At the open side, just ahead of each of two crew seats, a bar is needed that the rider can lean on and that also steadies the post behind it.

- It is level and runs fore and aft between two posts, each 42 mm in diameter, with axes 450 mm apart.
- Both posts lean inboard by 9°, parallel to each other and square to the bar.
- A control console clamps round the rear post. Its underside is 36 mm above the bar's axis, measured along the post.
- Load: a person's full weight at mid-length, 1 kN.
- It is welded in place, open to the weather, and touched by hands and sleeves.
- Two a year, one for each side of the vehicle.

A round tube is comfortable under an arm and has no edges to catch a sleeve. I choose 42 × 2.5 mm S235. With 1 kN at mid-length the bending moment is 1,000 × 0.45/4 = 112 N m, which gives 39 N/mm² on a section modulus of 2,890 mm³. The top of the tube stays 15 mm below the console.

Each end has a 42 mm saddle notch, so it fits round its post and can be welded all the way round. The ears of the notches are sawn off 8.4 mm short of the posts' axes, which makes the piece 433 mm long overall.

Since the posts are parallel and square to the bar, both notches are the same and face the same way. The piece is symmetrical end for end, and one drawing serves the left and right sides.

The part in FreeCAD (millimetres):

```python
"""Arm rest."""

import FreeCAD as App
import Part
from FreeCAD import Vector

X = Vector(1, 0, 0)
Y = Vector(0, 1, 0)
CAGE = (42, 2.5)  # tube diameter and wall
POST_X = 20
CONSOLE_X = 470

d, wall = CAGE
length = CONSOLE_X - POST_X
saw = 0.2 * d  # the saw takes the notch's thin ears off

start = Vector(saw, 0, 0)
tube = Part.makeCylinder(d / 2, length - 2 * saw, start, X)
tube = tube.cut(Part.makeCylinder(d / 2 - wall, length - 2 * saw, start, X))

# notches for the front post and the console post
notches = [Part.makeCylinder(d / 2, 4 * d, Vector(x, -2 * d, 0), Y) for x in (0, length)]
tube = tube.cut(notches)

result = tube
Part.show(result)
```
